Cover the front left corner of a laser cutter's bed. Sizes are from the machine's centreline (left is negative), its front face and the floor.

The cover's outside is at -1050 mm and flush with the front face, with a 70 mm corner radius to match the flat strips that close it above and below. Those strips lie at 683 to 685 mm and 115 to 117 mm, and they carry the cover on the bed. To its right, a light pillar fills the front from -455 mm and up to 605 mm high, and its upper left corner is rounded by 14 mm. Above the pillar, the next front cover begins at -345 mm. The left side panel begins 202 mm behind the front. Joints are 2 mm. For looks, an upright groove 42 mm wide separates this cover from the side panel above 290 mm.

People brush against it and lean on it. No screws may show.

One sheet of 1.9 mm DC01 wraps the corner, so no seam crosses the part of the machine that people see first. The corner is rolled to 70 mm, and the strips above and below are stitch-welded from behind, which keeps screws out of sight.

All the cutouts are made in the flat blank. At the right end everything below 607 mm is cut away round the pillar. The tongue that is left, 76 mm high, passes over it and stops 2 mm short of the next cover. On the side, the sheet reaches 200 mm back below 290 mm, and only 160 mm above it, which forms the groove.

Inside corners of the cutouts are rounded by 16 and 30 mm. Cut edges are broken by 0.3 mm because hands meet them. White powder coat finishes it.

The part in build123d (millimetres):

```python
"""Corner block, drawn before its cut edges are broken."""

import math
from build123d import *

UP = (0, 0, 1)
RIGHT = (1, 0, 0)
REAR = (0, 1, 0)
CUT = Mode.SUBTRACT
SKIN = 1.9
SEAM = 2
HALF = 1050
SKIRT_Z = 115
TOP_Z = 685
CORNER_R = 70
SEAM_X, PILLAR_X, PILLAR_TOP = -345, (-455, -374), 605
GROOVE_Y, GROOVE_Z = (160, 200), 290


def corner(before, at, after, radius):
    """Start, middle and end of the arc that rounds a corner."""
    a, b = (before - at).normalized(), (after - at).normalized()
    half = math.acos(a.dot(b)) / 2
    return at + a * (radius / math.tan(half)), at + (a + b).normalized() * (radius / math.sin(half) - radius), at + b * (radius / math.tan(half))


def outline(points):
    """A sketch through corners (u, v) or (u, v, radius)."""
    spots = [Vector(p[0], p[1]) for p in points]
    turns = [corner(spots[k - 1], spots[k], spots[(k + 1) % len(spots)], p[2]) if len(p) > 2 else (spots[k],) for k, p in enumerate(points)]
    edges = []
    for turn, following in zip(turns, turns[1:] + turns[:1]):
        if len(turn) == 3:
            edges.append(Edge.make_three_point_arc(*turn))
        if (following[0] - turn[-1]).length > 1e-6:
            edges.append(Edge.make_line(turn[-1], following[0]))
    return Face(Wire(edges))


def rectangle(us, vs, radius=0):
    return [(u, v, radius) if radius else (u, v) for u, v in ((us[0], vs[0]), (us[1], vs[0]), (us[1], vs[1]), (us[0], vs[1]))]


def prism(axis, span, *outlines, mode=Mode.ADD):
    """Extrudes outlines over a span of an axis. Their corners are (y, z) for x, (x, z) for y and (x, y) for z."""
    plane, way = {"x": (Plane.YZ, RIGHT), "y": (Plane.XZ, REAR), "z": (Plane.XY, UP)}[axis]
    extrude([Pos(Vector(way) * min(span)) * (plane * outline(points)) for points in outlines], amount=max(span) - min(span), dir=way, mode=mode)


def fold(axis, span, t, line):
    """Sheet of thickness t, lying on the left of a line and bent at its corners: inside radius t, or a third number as the outside radius."""
    spots = [Vector(p[0], p[1]) for p in line]
    normals = [Vector(a.Y - b.Y, b.X - a.X).normalized() for a, b in zip(spots, spots[1:])]
    near, far = [], []
    for k, (point, spot) in enumerate(zip(line, spots)):
        a, b = normals[max(k - 1, 0)], normals[min(k, len(normals) - 1)]
        other = spot + (a + b) * (t / (1 + a.dot(b)))
        outside = point[2] if len(point) > 2 else 2 * t
        radii = [(), ()] if a is b else [(outside,), (outside - t,)][:: 1 if a.cross(b).Z > 0 else -1]
        near.append((spot.X, spot.Y, *radii[0]))
        far.append((other.X, other.Y, *radii[1]))
    prism(axis, span, near + far[::-1])


with BuildPart() as block:
    fold("z", (SKIRT_Z + SKIN, TOP_Z - SKIN), SKIN, [(-HALF, GROOVE_Y[1]), (-HALF, 0, CORNER_R), (SEAM_X - SEAM, 0)])
    prism("y", (0, SKIN), rectangle((PILLAR_X[0] - SEAM, 0), (0, PILLAR_TOP + SEAM), 16), mode=CUT)
    prism("x", (-HALF, SKIN - HALF), rectangle((GROOVE_Y[0], 2 * GROOVE_Y[1]), (GROOVE_Z, 2 * TOP_Z), 30), mode=CUT)

result = block.part
```
